A ball bearing, 37 mm across and 7 mm wide, locates the motor shaft of a robot joint in both directions. It rests on a shoulder in an aluminium hub. Something has to hold its outer ring down from the open side; that is your part.

The bearing stands 0.2 mm proud of the hub's end, which is 48 mm across and has four M2 threads on a 43.5 mm circle. The bearing may be 0.12 mm narrower than nominal. Its outer ring has a flat land 1.9 mm wide; the shield inside that lies 0.3 mm deeper.

On the shaft, a collar of 28.6 mm turns inside your part. A flange of 39 mm turns 2.3 mm above the bearing's face. The gear pushes along the shaft with about 60 N, an estimate. Grease surrounds everything. We need 1,800 a year.

There are only 2.3 mm between the bearing and the turning flange, so this is a flat ring of 1.5 mm stainless steel, which leaves 0.8 mm. It is laser-cut and tumbled, because a burr could work loose into the gear's grease.

The outside is 48 mm, level with the hub. The bore is 33.4 mm, so the ring, when centred, covers 1.8 mm of the bearing's 1.9 mm land. The screw holes let it shift by 0.2 mm, so it may reach 0.1 mm over the shield, but that lies 0.3 mm deeper and isn't touched. The ring clears the shaft's collar by 2.4 mm, or 2.2 mm when shifted.

Four 2.4 mm holes take the M2 screws. Each carries 60 / 4 = 15 N of the thrust. The ring touches the bearing first, since that stands proud, and the screws bend it slightly toward the hub. Even the narrowest bearing is still 0.08 mm proud and stays clamped. Stainless sheet needs no coating that could flake off.

CAD program (build123d, mm):

```python
"""Bearing retainer 20. Clamps the front bearing's outer ring on its shoulder, against the wave generator's thrust."""

import math
from types import SimpleNamespace as Sizes
from build123d import *

SHOULDER_OUT = 265
UPPER_ARM_LENGTH = 360
FOREARM_LENGTH = 360
AIR_THREAD = 16.66  # G3/8, ISO 228; the ports and their plugs are PT3/8, drawn without the taper
PITCH = {2: 0.4, 2.5: 0.45, 3: 0.5, 4: 0.7, 5: 0.8, 6: 1, 8: 1.25, 12: 1, 16: 2, AIR_THREAD: 1.337}  # M12 is fine
CLEARANCE = {2: 2.4, 2.5: 2.9, 3: 3.4, 4: 4.5, 5: 5.5, 6: 6.6, 8: 9}  # ISO 273, medium
SPIGOT = 0.1
LEAD_IN = 0.5
ACTUATOR_TABLE = dict(
    size=(20, 25, 32, 40),  # hat-type strain wave gear with crossed-roller bearing
    series=("SHD-2SH", "SHG-2SO", "SHG-2SO", "SHG-2SO"),  # flat, or long for high torque; the waist's bearing may carry a tilt of 849 N m
    ratio=(100, 120, 120, 160),
    body=(90, 110, 142, 170),  # across the reducer and the motor
    ring=(17, 22, 27, 33),  # height of the bearing's outer ring
    length=(19, 34, 42, 48.5),  # of the reducer
    output=(69, 85, 110, 135),
    output_circle=(61.4, 77, 100, 122),
    output_count=(12, 16, 16, 16),
    ring_circle=(84, 102, 132, 158),
    flexspline=(51, 64, 82, 102),
    brim=(70, 88, 114, 140),  # inner edge of the flexspline's land
    screw=(3, 4, 5, 6),
    ring_screw=(25, 30, 35, 45),
    flange=(106, 126, 163, 196),
    flange_circle=(99, 118, 153, 183),
    flange_screw=(20, 20, 20, 25),
    notch=(3.3, 0, 0, 0),  # depth of the notches for the heads of those screws
    roll_screw=(25, 20, 30, 20),  # through a collar or the waist flange
    sunk=(0, 6, 6, 0),
    seat=(14, 15, 16, 20),  # depth of the casting's ring that the flange is screwed to
    dowel=(8, 10, 12, 12),
    gear_face=(12, 0, 0, 8),
    wall=(3, 3, 4, 5),  # between gear and motor
    shaft=(25, 30, 40, 50),
    shaft_bore=(20, 24, 32, 42),
    cable_bore=(17, 21, 28, 38),
    bearing=(37, 42, 52, 65),
    bearing_name=("6805", "6806", "6808", "6810"),
    nose=(48, 56, 66, 77),  # across the hub's gear end, and the retainer that clamps the front bearing in it
    retainer_circle=(43.5, 50, 60, 71),
    retainer_screw=(2, 2.5, 2.5, 2.5),
    snap=((1.2, 1.75), (1.5, 2.3), (1.5, 2.3), None),  # snap ring WR behind the front bearing: thickness, width; the waist has a second circlip there, which grips at full speed
    spring=((0.4, 4, 65), (0.5, 4, 80), (0.5, 5, 100), (0.5, 6, 105)),  # wave washer: thickness, waves, newtons as fitted
    seal=(32, 37, 47, 58),
    dust_seal=(40, 45, 55, 68),  # in the brake's back, on the code disc's hub
    circlip=((1.2, 23.9), (1.5, 28.6), (1.75, 37.5), (2, 47)),  # DIN 471: thickness, groove
    clip_wide=((3, 4.4), (3.5, 5), (4.4, 6), (5.1, 6.9)),  # at the circlip's back and at its lugs
    brake_bore=(36, 42, 54, 66),  # passes the circlip while it is spread over the shaft
    stator=(77, 96, 124, 148),
    shrink=(0.1, 0.13, 0.17, 0.2),  # of the frame on the stator, which it grips, cools and earths up to 130 C
    stator_bore=(54, 62, 80, 100),
    stack=(9, 12, 14, 16),
    watts=(200, 400, 750, 900),
    field=(8, 9, 11, 13),  # length of the brake's magnet
    brake_torque=(1.2, 2.5, 5, 7),  # through the gear, three times the greatest load
    board_at=(14.5, 21, 34, 46),  # inner edge of the encoder board
    plug_side=(31, 28, 28, 28),  # the motor's and the brake's sockets stand outside the encoder's room
    cap_back=(3, 3, 4, 6),
    tie=(3, 3, 4, 4),  # screws through cap and brake
    plug=(5, 5, 6, 6),  # thread of the grease plugs
    saddle=(11, 11, 17, 0),  # height of the cable saddle
    tongue=(8, 8, 12, 0),  # from its middle to the tie
    rated=(34, 115, 215, 345),  # N m: the gear's lasting torque or the motor's through the gear at 75%, whichever is less
    peak=(57, 217, 459, 841),  # N m: the gear's repeated peak; three times the motor's rated torque gives more
    reducer_grams=((290, 170, 60), (620, 590, 100), (1370, 1360, 210), (2330, 2370, 400)),  # flexspline, circular spline, wave generator
    motor_grams=((190, 70), (440, 130), (860, 290), (1330, 530)),  # stator, rotor
    brake_grams=((330, 12, 13), (560, 20, 15), (1130, 45, 20), (1850, 70, 25)),  # magnet, disc, hub
)
TUBE_PLAY = 0.2  # of the guard tube's tip in the link that turns round it
LIP = 4
BEARING_WIDE = 7
SEAL_WIDE = 4
WINDING = 2.5
WINDING_GAP = 2
STATOR_PIN = (3, 8)
RETAINER_SHEET, RETAINER_NIP, SNAP_GROOVE = 1.5, 0.2, 0.5  # the front bearing stands proud of the hub by the nip
CLIP_ROOM_DEEP = 3
PRELOAD_ROOM = 1
PLUG_BLOCK = 9
TIE_ANGLES = (75, 150, 210, 285)
BOARD_THICK = 1.6
BOARD_POST = 5
BUSH_WALL = 3.5


def actuator(column):
    """One column of the table, with the heights that follow from it."""
    a = Sizes(**{name: row[column] for name, row in ACTUATOR_TABLE.items()})
    a.out_face = a.gear_face + a.length
    a.flange_top = a.gear_face + LIP
    a.screw_face = a.flange_top - a.notch
    a.output_angles = [(k + 0.5) * 360 / a.output_count for k in range(a.output_count)]
    a.relief = a.out_face + 2  # clears the heads of the reducer's screws
    a.grease_radius = a.flexspline / 2 - 5
    a.wave_face = a.out_face - 6.2
    a.hub, a.hub_front, a.hub_back = a.bearing + 6, a.out_face - 12.5, a.gear_face - 15.5
    a.nose_face, a.snap_face = a.hub_front - RETAINER_NIP, a.hub_front - BEARING_WIDE
    a.rear_seat = a.bearing + 0.01  # H6, in which the outer ring floats; the front seat is K6, and has no play
    a.rear_floor = a.hub_back + BEARING_WIDE + PRELOAD_ROOM
    a.snap_groove = (a.snap[0] + 0.05, a.shaft - 2 * SNAP_GROOVE) if a.snap else (a.circlip[0] + 0.1, a.circlip[1])  # width, root
    a.seal_floor = a.snap_face - SEAL_WIDE - (2 if a.snap else CLIP_ROOM_DEEP + LEAD_IN)
    a.spigot = a.body - SPIGOT - a.shrink / 2  # the stator swells it by half the shrink fit
    a.stack_front = a.gear_face - a.wall - WINDING_GAP - WINDING
    a.motor_back = a.stack_front - a.stack - WINDING
    a.clip_face = a.motor_back - 9
    a.brake_back = a.motor_back - 8 - a.field
    a.frame_back = a.brake_back + 4
    a.cap_face, a.cap_floor = a.brake_back + 1, a.brake_back - 8.5
    a.board_back = a.brake_back - BOARD_POST - BOARD_THICK
    a.back = a.cap_floor - a.cap_back
    a.guard = a.shaft_bore - 1
    a.tip_bore = a.guard + TUBE_PLAY
    a.bush, a.bush_floor = a.cable_bore + 2 * BUSH_WALL, a.out_face + 8  # the cable bush's seat, and its floor in the next link
    a.guard_head = a.bush + 2
    a.wave_circle, a.shaft_flange = a.shaft + 8, a.shaft + 14
    a.tie_radius = (a.body + a.stator) / 4
    a.disc, a.disc_hub = 2 * a.board_at + 18, a.shaft + 5
    a.encoder_room = a.disc + 2
    a.mouth = round(math.sqrt((a.stator / 2 - 0.6) ** 2 - (a.plug_side + PLUG_BLOCK / 2) ** 2), 1)  # of the motor's and the brake's socket
    a.lining = round(math.hypot(a.mouth - PLUG_BLOCK, a.plug_side - PLUG_BLOCK / 2) - 2)
    a.saddle_at, a.saddle_span, a.saddle_wide = a.tie_radius * math.cos(math.radians(30)), a.tie_radius, (a.body - a.stator) / 2 - 0.5
    a.web = a.out_face + 11  # the back of a plate that is screwed to the output
    return a


SIZE_20, SIZE_25, SIZE_32, SIZE_40 = ACTUATORS = [actuator(column) for column in range(4)]
CHEST_SEAT = 98
SHOULDER = Sizes(name="Shoulder link", way=-1, radius=90, face=72, seam=-26, tail=110, half=57, flank=60, blend=50, crown=30, vault=22, brim=12)
UPPER_ARM = Sizes(name="Upper arm", way=1, radius=90, face=68, seam=27, tail=146, half=56, flank=84, blend=120, crown=33, vault=22, brim=11)
ELBOW = Sizes(name="Elbow link", way=-1, radius=68, face=57, seam=-16, tail=150, half=44, flank=54, blend=90, crown=25, vault=21, brim=10)
FOREARM = Sizes(name="Forearm", way=1, radius=68, face=58, seam=17, tail=138, half=48, flank=60, blend=120, crown=23, vault=17, brim=10)
WRIST = Sizes(name="Wrist link", way=-1, radius=58, face=51, seam=-12, tail=130, half=36, flank=40, blend=40, crown=21, vault=18, brim=10)
HAND = Sizes(name="Hand link", way=1, radius=58, face=53, seam=13, tail=84, half=44, flank=55, blend=60, crown=19, vault=16, brim=10)
SHOULDER.bend, SHOULDER.roll, SHOULDER.end = SIZE_32, SIZE_32, CHEST_SEAT + SIZE_32.sunk - SHOULDER_OUT
UPPER_ARM.bend, UPPER_ARM.roll, UPPER_ARM.end = SIZE_32, SIZE_25, 171
ELBOW.bend, ELBOW.roll, ELBOW.end = SIZE_25, SIZE_25, UPPER_ARM.end + SIZE_25.sunk - UPPER_ARM_LENGTH
FOREARM.bend, FOREARM.roll, FOREARM.end = SIZE_25, SIZE_20, 196
WRIST.bend, WRIST.roll, WRIST.end = SIZE_20, SIZE_20, FOREARM.end - FOREARM_LENGTH
HAND.bend, HAND.roll, HAND.end = SIZE_20, SIZE_20, 111
SHOULDER.collar, SHOULDER.web, SHOULDER.plug = [(-132, 84), (-97, 84, 10)], -97, 84
ELBOW.collar, ELBOW.web, ELBOW.plug = [(-188, 69), (-180, 70, 20), (-168, 70, 10), (-160, 64, 10), (-149, 61, 10), (-136, 52, 20), (-98, 40)], -136, 61
WRIST.collar, WRIST.web, WRIST.plug = [(-163, 59), (-156, 60, 20), (-143, 60, 10), (-135, 54, 10), (-115, 50, 30), (-84, 34)], -115, 56
SHOULDER.room, ELBOW.room, WRIST.room = 44, 29, 33  # depth of the room round the gear
SHOULDER.bolts, ELBOW.bolts, WRIST.bolts = (6, 6), (5, 7), (4, 4)
SHOULDER.corner, ELBOW.corner, WRIST.corner, SCREW_POCKET = 5.3, 4.5, 4.5, 11  # corner radii and width of the pocket for a roll axis's inner screws
ELBOW.neck = [(-140, 43, 42, 32, -30), (-120, 43, 41, 33, -24), (-100, 43, 38, 33, -17), (-80, 45, 37, 33, -14), (-62, 48, 41.5, 38, -14), (-44, 50, 47.5, 46, -14)]
WRIST.neck = [(-119, 35, 34.5, 34, -24), (-100, 35, 33, 32, -21), (-84, 35, 32, 30, -16), (-68, 36, 31, 28, -12), (-54, 38, 33.5, 31, -10), (-38, 42, 41.5, 41, -10)]
ELBOW.flange, WRIST.flange = 20, 17
UPPER_ARM.tube = [(56, 66, 40, 52, 0), (76, 65, 35, 50, 0.1), (90, 64, 29, 48, 0.2), (97, 63, 2, 44, 0.3), (104, 62, -38, 37, 0.3), (114, 62, -58, 22, 0.1), (128, 66, -66, 4, 0), (144, 67, -67, 0, 0), (176, 67, -67, 0, 0)]
FOREARM.tube = [(36, 54, 26, 40, 0), (54, 53, 23, 39, 0), (68, 52, 19, 38, 0.3), (84, 51, -20, 36, 0.45), (100, 50, -44, 30, 0.3), (120, 51, -54, 12, 0.05), (140, 54, -56, 2, 0), (160, 57, -57, 0, 0), (201, 57, -57, 0, 0)]
HAND.drum = [(60, 57, 8), (HAND.end + 5, 57)]
UPPER_ARM.throat, FOREARM.throat, HAND.throat = [(93, 56), (120, 42), (138, 37)], [(71, 45), (89, 43), (130, 29)], [(65, 28), (76, 28)]
UPPER_ARM.haunch = [(-40, 95), (-40, 62, 8), (24, 62, 60), (49, 41, 6), (66, 41, 3), (66, 18, 6), (102, 18, 10), (122, 42, 10), (139, 42, 3), (139, 10), (156, 10), (156, 95)]
FOREARM.haunch = [(8, 72), (8, 58, 3), (42, 46, 20), (62, 30, 10), (96, 26, 10), (118, 36, 10), (134, 36), (134, 72)]
UPPER_ARM.haunch_floor, FOREARM.haunch_floor, HAUNCH_GAP = 10, 18, 2.5
ELBOW.wall, WRIST.wall, DECK = 8, 5, 8
UPPER_ARM.saddle, FOREARM.saddle, HAND.saddle = (0, 180), (135, 180), (0, 0)
BAND = (10, 1.5)
UPPER_ARM.plug, FOREARM.plug, HAND.plug = UPPER_ARM.radius, FOREARM.radius, 59.5
SHOULDER.pads = UPPER_ARM.pads = FOREARM.pads = []
ELBOW.pads = [(-173, 0, 24, 22, 5, 71), (-149.5, 0, 34, 20, 9.5, 57.5)]  # the folded forearm clears the second
WRIST.pads = [(-149, 0, 24, 22, 5, 61), (-133.5, 0, 34, 20, 9.5, WRIST.plug)]
HAND.pads = [(0, 33, 30, 39, 5, HAND.plug), (76, 0, 27, 24, 6, 58.5)]
SHOULDER.cover, SHOULDER.screws, SHOULDER.bevel = "Shoulder", (-90, -50, 28), 0
UPPER_ARM.cover, UPPER_ARM.screws, UPPER_ARM.bevel = "Upper arm", (-66, -5, 62), 0
ELBOW.cover, ELBOW.screws, ELBOW.bevel = "Elbow", (-48, 24, 78), 38
FOREARM.cover, FOREARM.screws, FOREARM.bevel = "Forearm", (-68, -10, 52), 0
WRIST.cover, WRIST.screws, WRIST.bevel = "Wrist", (-35, 56), 34
HAND.cover, HAND.screws, HAND.bevel = "Hand", (-38, 28), 0
NOSE_SCREW_CIRCLE = 100
NOSE_SCREW_ANGLES = (30, 150, 210, 330)
MARK_LONG, MARK_WIDE, MARK_DEEP = 9, 3, 1


def barrel_mark(link, long=MARK_LONG):
    """A groove on both sides of a link: the x, z of its two ends, and the half width over its floor."""
    return (0, link.seam), (0, link.seam + long), link.radius - MARK_DEEP


def collar_mark(link, long):
    start, radius = link.collar[0]
    return (start, 0), (start + long, 0), radius - MARK_DEEP


def tube_mark(link):
    return (link.end, 0), (link.end - BAND[0] + MARK_WIDE, 0), link.tube[-1][1] - BAND[1] - MARK_DEEP


SHOULDER.marks = [collar_mark(SHOULDER, MARK_LONG), barrel_mark(SHOULDER)]
UPPER_ARM.marks, FOREARM.marks = ([barrel_mark(link), tube_mark(link)] for link in (UPPER_ARM, FOREARM))
ELBOW.marks, WRIST.marks = ([collar_mark(link, 19), barrel_mark(link)] for link in (ELBOW, WRIST))
HAND.marks = [barrel_mark(HAND, 15), ((71.5, 0), (71.5 + MARK_LONG, 0), HAND.pads[1][-1] - MARK_DEEP)]


def polar(radius, *angles):
    return [(radius * math.cos(math.radians(t)), radius * math.sin(math.radians(t))) for t in angles]


def bolt_circle(diameter, count, start=0):
    return polar(diameter / 2, *(start + 360 * k / count for k in range(count)))


def holes(note, plane, points, d, depth, kind="drill", through=False, sink=None):
    """Like holes that go down from a plane. kind: drill, tap or ream; sink: a counterbore's diameter and depth."""
    drill = round(20 * {"drill": d, "ream": d - 0.2, "tap": d - PITCH.get(d, 0)}[kind]) / 20
    beyond = 0 if through else {"drill": 0, "ream": 1, "tap": 3 * PITCH.get(d, 0)}[kind]
    return Sizes(note=note, plane=plane, points=points, d=d, depth=depth, kind=kind, through=through, sink=sink, drill=drill, drill_depth=depth + beyond)


def up_at(z):
    return Plane.XY.offset(z)


def down_at(z):
    return Plane((0, 0, z), x_dir=(1, 0, 0), z_dir=(0, 0, -1))


NOSE_SCREWS = polar(NOSE_SCREW_CIRCLE / 2, *NOSE_SCREW_ANGLES)


def stator_pin_seat(a, radius):
    """A plane across the stator's pin, at this distance from the axis."""
    return Plane((-radius, 0, a.stack_front - a.stack + 2), x_dir=(0, 1, 0), z_dir=(-1, 0, 0))


def frame_holes(a):
    """All frames of the smallest size are alike, and have the threads for A7's nose cap."""
    nose = dict(nose=holes("nose cap screws", up_at(a.flange_top), NOSE_SCREWS, 2.5, 5, "tap")) if a is HAND.roll else {}
    return dict(nose, flange=holes("flange screws", up_at(a.flange_top), bolt_circle(a.flange_circle, 12, 15), CLEARANCE[a.screw], a.flange_top + a.sunk, through=True),
                dowel=holes("flange dowel", up_at(a.flange_top), polar(a.flange_circle / 2, 0), a.screw, a.flange_top + a.sunk, "ream", through=True),
                reducer=holes("reducer screws", up_at(a.gear_face), bolt_circle(a.ring_circle, 12), a.screw, a.ring_screw - a.ring + 2 * PITCH[a.screw], "tap"),
                retainer=holes("retainer screws", up_at(a.nose_face), bolt_circle(a.retainer_circle, 4), a.retainer_screw, 5.5, "tap"),
                ties=holes("cap screws", down_at(a.frame_back), polar(a.tie_radius, *TIE_ANGLES), a.tie, 11, "tap"),
                pin=holes("stator pin", stator_pin_seat(a, a.body / 2), [(0, 0)], STATOR_PIN[0], (a.body - a.stator) / 2 + 0.5, "ream", through=True))


def retainer_outline(a):
    with BuildSketch() as sketch:
        Circle(a.nose / 2)
        Circle(a.bearing / 2 - 1.8, mode=Mode.SUBTRACT)
        with Locations(*frame_holes(a)["retainer"].points):
            Circle(CLEARANCE[a.retainer_screw] / 2, mode=Mode.SUBTRACT)
    return sketch.sketch.face()


a = SIZE_20

with BuildPart() as part:
    extrude(retainer_outline(a), RETAINER_SHEET)

result = part.part
```
